We need a support for a levelling ball that may carry it vertically but must not hold it sideways; two other balls already fix the instrument's place.

Take the foot's underside as zero. There is a reamed 8 mm through-hole, in metal that runs from 1.5 to 6 high. The 6 mm hardened ball stands on the hole's axis with its centre at 10.2. As the instrument levels, the ball twists and wanders up to 0.6 mm in any direction, under at most 70 N. Above, a collar 11.6 mm across has its underside at 9.3 and leans up to 6° about the ball's centre.

Wear or a dent here shows up directly as a levelling error. The place is sheltered but can be damp. Yearly need: 3,000.

Only a flat leaves the ball free both ways, so the piece is a button with a plain top at 10.2 − 3 = 7.2 mm.

The point contact decides the material. Under 70 N the ball touches a spot about 0.23 mm across, with a mean pressure of 1,750 MPa. An unhardened stainless steel would be marked. Stainless 420 at 52 HRC has a hardness of about three times that pressure, and stands the damp.

It is turned from bar, hardened, then ground on shank and top face, since the face's height sets the ball's height. The 8.02 mm shank presses into the 8 mm hole and ends at 1.8, with a chamfer to start it. A 10.5 mm head seats on the foot at 6, which fixes the height however hard the button is pressed. Its flat is far wider than the ball's 0.6 mm of wander, and the low head stays well clear of the leaning collar.

CAD program (build123d, mm):

```python
"""Tip pad."""

from build123d import *

BALL_D = 6
TIP_Z = 10.2
FOOT_DECK = 6
SEAT_D = 8
SEAT_HEAD = 10.5
SEAT_LOW = 1.8
FLAT_Z = TIP_Z - BALL_D / 2


def seat_contour(top):
    return [(SEAT_D - 0.8, SEAT_LOW), (SEAT_D + 0.02, SEAT_LOW + 0.4), (SEAT_D + 0.02, FOOT_DECK), (SEAT_HEAD, FOOT_DECK), (SEAT_HEAD, top)]


outside = seat_contour(FLAT_Z)
inside = ()

inside = inside or [(0, outside[0][1]), (0, outside[-1][1])]
with BuildPart() as piece:
    with BuildSketch(Plane.XZ):
        Polygon(*[(d / 2, z) for d, z in (*outside, *inside[::-1])], align=None)
    revolve(axis=Axis.Z)

result = piece.part
```
